The elbow of a coating robot joins upper link to forearm and holds both joints' drives.

Datum: the crosswise elbow axis at the middle of the link's fork. The forearm's axis runs 35 mm above it.
- Fork: 115 mm wide; its bottom, rounded over the full width, is 155 mm from the axis.
- Left side: an 85 mm reducer seated 40 mm out, twelve M4 on 75 mm; outside it a 105 mm stop ring seated 52 mm out, nine M3 and two 5 mm dowels on 95 mm.
- Motor: 50 mm pilot, four M5 on 70 mm, face 30 mm out on the left, body toward the right.
- Right side: bearing 100 × 10 mm with its inner side 39 mm out, then a seal 100 × 7 mm.
- Front, 162 mm forward: a 74 mm reducer, twelve M3 on 84 mm.
- Its belt motor stands on a ledge 18 mm above the forearm's axis, and must be reachable.
- Peak torques: 178 Nm at the elbow, 54 Nm at the forearm.
- IP65, light, 200 a year.

Two drives at right angles, a belt and a harness have to share one light, closed box. That is a cored casting. At 200 a year sand casting in A356 fits, where a die would not pay.

Walls are 5 mm. The hub is 112 mm wide, which leaves 1.5 mm a side in the fork, and the tail is rounded to turn inside the fork's curved bottom.

On the left a 10 mm web carries the reducer on one face and the motor on the other, so the 178 Nm passes straight into thick metal. The stop ring sits in a shallow recess outside it, on M3 threads and two dowels. On the right one 100 mm bore takes bearing and seal.

The top is cut open at 40 mm above the forearm's axis, back from just behind the front reducer. Through it the belt, its motor and the harness are reached. A cover with a sponge gasket, on five M3 screws, closes it. The motor's ledge is cast solid and milled, with two pins to guide the motor's mount.

The part in CadQuery (millimetres):

```python
"""Elbow housing. The origin lies on the forearm's axis (A4), 35 mm straight above the elbow axis (A3); x points forward, y left, z up. A2 is the shoulder axis."""

import math
import cadquery as cq

ELBOW_RISE = 35  # A3 to the A4 line
ON_A3_IN_ARM = (0, 0, -ELBOW_RISE)
DRAFT = math.tan(math.radians(1.3))
STOCK = 2.5  # left on the castings' machined faces
LEAD_IN = 0.6
SLIP = 0.04
FIT = 0.02
MARK = (3, 4)  # mastering holes, reamed: diameter, depth. A two-pin gauge enters the pair across a joint at its mastering angle only
PITCH = {3: 0.5, 4: 0.7, 5: 0.8, 6: 1, 8: 1.25, 10: 1.5, 16: 1.5, 20: 1.5}
ABOUT = {"X": "YX", "Y": "XY", "Z": "XZ"}  # the workplane whose local y runs along that axis


def ring(pcd, count, first=0):
    """Points on a circle; the angles run from the workplane's local y towards its local x."""
    return [(pcd / 2 * math.sin(a), pcd / 2 * math.cos(a)) for a in (math.radians(first + 360 * k / count) for k in range(count))]


def both(points):
    """The points and their mirror images in the second coordinate."""
    return [(a, side * b) for a, b in points for side in (1, -1)]


MEDIUM_MOTOR_CORNERS, MEDIUM_MOTOR_PCD, MEDIUM_MOTOR_PILOT = 79, 70, 50
CUP_25_D, CUP_25_PCD = 85, 75
HOLLOW_20_PCD, HOLLOW_20_BODY = 84, 74  # with a hollow input shaft
B61816_D = 100
A3_LEFT_SEAL_BORE = 105
SLIDE = 2
HUB_Y = 56
A3_TURN = 120
ELBOW_R, ELBOW_WALL, NOSE_X, NOSE_D = 57.5, 5, 162, 104
ELBOW_ROWS = [(-67, -94, 52, -54, 54, 3.3, 0), (35, -90, 58, -55, 55, 3.3, 0), (85, -69, 60, -55, 55, 2.9, 0),
              (125, -56, 57, -54, 54, 2.4, 0), (NOSE_X + 4, -52, 52, -52, 52, 2, 0)]
ELBOW_TAIL = 68  # depth of its rounded back
A3_Y, A3_MOTOR_Y, A3_BEARING_Y = 40, 30, -39
RING_Y = 52
# seats: way, centre, mouth, steps
A3_RING_SEAT = ("+Y", ON_A3_IN_ARM, HUB_Y, [(A3_LEFT_SEAL_BORE + SLIP, RING_Y)])
A3_REDUCER_SEAT = ("+Y", ON_A3_IN_ARM, RING_Y, [(CUP_25_D, A3_Y), (MEDIUM_MOTOR_PILOT, A3_MOTOR_Y - 4)])
A3_BEARING_SEAT = ("-Y", ON_A3_IN_ARM, -HUB_Y, [(B61816_D - FIT, A3_BEARING_Y), (94, A3_BEARING_Y + 8)])
A3_SCREWS = ring(CUP_25_PCD, 12)
A3_MOTOR_HOLES = ring(MEDIUM_MOTOR_PCD, 4, 45 - A3_TURN)
A3_STOP_ANGLE = 60
RING_HOLES = ring(95, 12, A3_STOP_ANGLE)
RING_DOWELS, RING_SCREWS, RING_DOWEL = RING_HOLES[3::6], [p for k, p in enumerate(RING_HOLES) if k not in (0, 3, 9)], (5, 12)
HOOD_Z = 40
HOOD_X = 134
HOOD_SCREWS = both([(18, 38), (86, 40)]) + [(-26, 0)]
A4_SEAT = ("+X", (0, 0, 0), NOSE_X, [(HOLLOW_20_BODY, HOOD_X - 5)])
A4_SCREWS = ring(HOLLOW_20_PCD, 12, 15)
A4_MOTOR_X = 111
LEDGE_Z = 18
BRACKET_FOOT = (77, 12, 32, 9)
LEDGE_SCREWS = [(98, 23), (84, 23)]
GUIDE_X, GUIDE_PIN, GUIDE_OUT = 91, (4, 10), 4.5  # two pins stand so far out of the ledge; a groove under the foot slides on them, and keeps the shafts parallel within 0.1 degree
GUIDE_PINS = [(GUIDE_X, 18), (GUIDE_X, 29)]
ELBOW_MARK = (0, 48, -ELBOW_RISE - (ELBOW_R - 48 * DRAFT))
NOSE_MARK = (NOSE_X - 6, 0, NOSE_D / 2 + 1.3)
ACROSS = cq.Location(cq.Plane.named("XZ"))  # sketch x, z; its normal points to the right (-y)


def section(x, y0, y1, z0, z1, n, mid, slope):
    """The outline across X at x. n: 2 an ellipse, 6 nearly square. Both halves lean in from mid by slope, the draft."""
    y, half, edges = (y0 + y1) / 2, (y1 - y0) / 2, []
    for high in (z1 - mid, z0 - mid):
        lean = min(slope * abs(high), 0.6 * half)
        turns = [k * math.pi / 400 for k in range(401)]
        rise = [abs(math.sin(t)) ** (2 / n) if 0 < k < 400 else 0 for k, t in enumerate(turns)]
        fine = [cq.Vector(x, y + (half - lean * r) * math.copysign(abs(math.cos(t)) ** (2 / n), math.cos(t)), mid + high * r) for t, r in zip(turns, rise)]
        run = [0]
        for a, b in zip(fine, fine[1:]):
            run.append(run[-1] + (b - a).Length)
        points = [fine[0]]
        for k in range(1, 12):
            s = run[-1] * k / 12
            i = max(j for j, length in enumerate(run) if length <= s)
            points.append(fine[i] + (fine[i + 1] - fine[i]) * ((s - run[i]) / (run[i + 1] - run[i])))
        points.append(fine[-1])
        ways = [cq.Vector(0, -lean, way * high).normalized() * (run[-1] / 12) for way in (1, -1)]
        edges.append(cq.Edge.makeSpline(points, tangents=ways, parameters=list(range(13)), scale=False))
    return cq.Wire.assembleEdges(edges)


def rounded(row, depth):
    """Rows that close an end over depth, as a barrel about the pull."""
    x, y0, y1, z0, z1, n, mid = row
    y, out = (y0 + y1) / 2, []
    for f in (0.12, 0.2, 0.3, 0.4, 0.5, 0.6, 0.7, 0.8, 0.87, 0.93, 0.97, 0.99, 1):
        fz = 1 - (1 - f) ** 4 * 0.6
        out.append((x + depth * (1 - math.sqrt(1 - f * f)), y + (y0 - y) * f, y + (y1 - y) * f, mid + (z0 - mid) * fz, mid + (z1 - mid) * fz, n, mid))
    return out


def even(rows):
    """Rows at even steps, on curves that pass through the given ones and never overshoot them."""
    steps = [math.hypot(b[0] - a[0], max(abs(v - u) for u, v in zip(a[1:5], b[1:5]))) for a, b in zip(rows, rows[1:])]
    rates = [[(v - u) / h for u, v in zip(a, b)] for a, b, h in zip(rows, rows[1:], steps)]
    slopes = [rates[0], *([2 * p * q / (p + q) if p * q > 0 else 0 for p, q in zip(a, b)] for a, b in zip(rates, rates[1:])), rates[-1]]
    out, count = [], 24
    for i in range(count):
        s, k = i * sum(steps) / (count - 1), 0
        while k < len(steps) - 1 and s > steps[k]:
            s, k = s - steps[k], k + 1
        t, h = s / steps[k], steps[k]
        out.append([(1 + 2 * t) * (1 - t) ** 2 * a + t * (1 - t) ** 2 * h * p + t * t * (3 - 2 * t) * b + t * t * (t - 1) * h * q
                    for a, b, p, q in zip(rows[k], rows[k + 1], slopes[k], slopes[k + 1])])
    return out


def elbow_skin(wall=0):
    """A smooth solid along X through the elbow's rows, drafted along Y. With wall: the room inside."""
    rows = []
    for k, r in enumerate(ELBOW_ROWS):
        a, b = ELBOW_ROWS[max(k - 1, 0)], ELBOW_ROWS[min(k + 1, len(ELBOW_ROWS) - 1)]
        inner = [r[i] + wall * math.hypot(1, (b[i] - a[i]) / (b[0] - a[0])) * (1 if i % 2 else -1) for i in range(1, 5)]
        rows.append((r[0], *inner, *r[5:]))
    rows = even(rounded((rows[0][0] + wall, *rows[0][1:]), ELBOW_TAIL - wall) + rows[1:])
    near = [(rows[max(k - 1, 0)], rows[min(k + 1, len(rows) - 1)]) for k in range(len(rows))]
    steep = [min(math.hypot(1, max(abs(b[1] - a[1]), abs(b[2] - a[2])) / (b[0] - a[0])), 4) for a, b in near]
    return cq.Workplane(obj=cq.Solid.makeLoft([section(*r, DRAFT * s).moved(ACROSS) for r, s in zip(rows, steep)]))


def block(x=(-600, 600), y=(-600, 600), z=(-600, 600)):
    """All that lies between the given limits."""
    return cq.Workplane("XY", origin=(x[0], y[0], z[0])).box(x[1] - x[0], y[1] - y[0], z[1] - z[0], centered=False)


def turned(profile, axis="Z", centre=(0, 0, 0)):
    """A solid of revolution through corners (diameter, level along the axis)."""
    return (
        cq.Workplane(ABOUT[axis], origin=centre)
        .polyline([(d / 2, level) for d, level in profile])
        .close()
        .revolve(360, (0, 0, 0), (0, 1, 0))
    )


def rod(d, a, b):
    """A cylinder about the elbow axis."""
    return turned([(0, a), (d, a), (d, b), (0, b)], "Y", ON_A3_IN_ARM)


def barrel(r, half, centre):
    """A drum about a crosswise axis, drafted to both ends."""
    d = 2 * (r - half * DRAFT)
    return turned([(0, -half), (d, -half), (2 * r, 0), (d, half), (0, half)], "Y", centre)


def counterbore(way, centre, mouth, steps):
    """The room of a stepped bore, with a lead-in at each step."""
    out, top = (1 if way[0] == "+" else -1), mouth
    profile = [(0, top)]
    for d, floor in steps:
        profile += [(d + 2 * LEAD_IN, top), (d, top - out * LEAD_IN), (d, floor)]
        top = floor
    return turned(profile + [(0, top)], way[1], centre)


def tapped(m, depth):
    """A blind thread, with the tap drill's run-out, for cutEach."""
    core, end = m - PITCH[m], depth + 2 * PITCH[m]
    tool = turned([(0, 2), (m, 2), (m, -depth), (core, -depth), (core, -end), (0, -end - 0.18 * core)]).solids().val()
    return lambda loc: tool.moved(loc)


def pinned(d, depth, point=0.18):
    """A blind, reamed dowel hole, for cutEach; point: the length of the drill's cone, in diameters."""
    tool = turned([(0, 1), (d, 1), (d, -depth), (0, -depth - point * d)]).solids().val()
    return lambda loc: tool.moved(loc)


def elbow_room():
    # round-ended bosses under the hood's screws
    bosses = (
        cq.Workplane("XY", origin=(0, 0, HOOD_Z - 13))
        .pushPoints(HOOD_SCREWS)
        .circle(13 / 2)
        .extrude(13 + 30)
        .faces("<Z")
        .edges()
        .fillet(13 / 4)
    )
    room = (
        elbow_skin(ELBOW_WALL)
        .intersect(block(x=(-100, HOOD_X - 3)))
        .cut(rod(CUP_25_D + 12, A3_MOTOR_Y - STOCK, 70))
        .cut(rod(B61816_D + 12, -70, A3_BEARING_Y + 6))
        .cut(rod(A3_LEFT_SEAL_BORE + 6, A3_Y - 1, 70))
        .cut(bosses)
        .cut(block((75, 108), (14, 70), (LEDGE_Z - 11, LEDGE_Z + STOCK)))
    )
    return cq.Workplane(obj=max(room.solids().vals(), key=lambda s: s.Volume()))


hood_place = block(x=(-100, HOOD_X), z=(HOOD_Z, 100))
ledge_seat = block((68, A4_MOTOR_X + 4), (8, BRACKET_FOOT[2] + SLIDE + 1), (LEDGE_Z, HOOD_Z + 1))

elbow = (
    elbow_skin()
    .union(barrel(ELBOW_R, HUB_Y + STOCK, ON_A3_IN_ARM))
    .cut(elbow_room())
    .cut(hood_place)
    .cut(block(x=(NOSE_X, 200)))
    .cut(block(y=(HUB_Y, 70)))
    .cut(block(y=(-70, -HUB_Y)))
    .cut(ledge_seat)
)
for seat in (A3_RING_SEAT, A3_REDUCER_SEAT, A3_BEARING_SEAT, A4_SEAT):
    elbow = elbow.cut(counterbore(*seat))
elbow = elbow.cut(rod(MEDIUM_MOTOR_CORNERS + 4, A3_MOTOR_Y - 5, A3_MOTOR_Y))

reducer_face = cq.Workplane("ZX", origin=(0, A3_Y, -ELBOW_RISE))
ring_face = cq.Workplane("ZX", origin=(0, RING_Y, -ELBOW_RISE))
nose_face = cq.Workplane("YZ", origin=(NOSE_X, 0, 0))
hood_face = cq.Workplane("XY", origin=(0, 0, HOOD_Z))
ledge_face = cq.Workplane("XY", origin=(0, 0, LEDGE_Z))

elbow = (
    elbow.copyWorkplane(reducer_face)
    .pushPoints(A3_SCREWS)
    .hole(4, A3_Y - A3_MOTOR_Y + STOCK)
    .copyWorkplane(reducer_face)
    .pushPoints(A3_MOTOR_HOLES)
    .hole(5, A3_Y - A3_MOTOR_Y)
    .copyWorkplane(ledge_face)
    .pushPoints(LEDGE_SCREWS)
    .hole(4, 11)
    .copyWorkplane(nose_face)
    .pushPoints(A4_SCREWS)
    .cutEach(tapped(3, 8), True)
    .copyWorkplane(ring_face)
    .pushPoints(RING_SCREWS)
    .cutEach(tapped(3, 8), True)
    .copyWorkplane(hood_face)
    .pushPoints(HOOD_SCREWS)
    .cutEach(tapped(3, 7), True)
    .copyWorkplane(ring_face)
    .pushPoints(RING_DOWELS)
    .cutEach(pinned(RING_DOWEL[0], RING_DOWEL[1] / 2 + 1), True)
    .copyWorkplane(ledge_face)
    .pushPoints(GUIDE_PINS)
    .cutEach(pinned(GUIDE_PIN[0], GUIDE_PIN[1] - GUIDE_OUT + 1), True)
    .copyWorkplane(cq.Workplane("YX", origin=ELBOW_MARK))
    .pushPoints([(0, 0)])
    .cutEach(pinned(*MARK, 0.3), True)
    .copyWorkplane(cq.Workplane("XY", origin=NOSE_MARK))
    .pushPoints([(0, 0)])
    .cutEach(pinned(*MARK, 0.3), True)
)

result = elbow
```
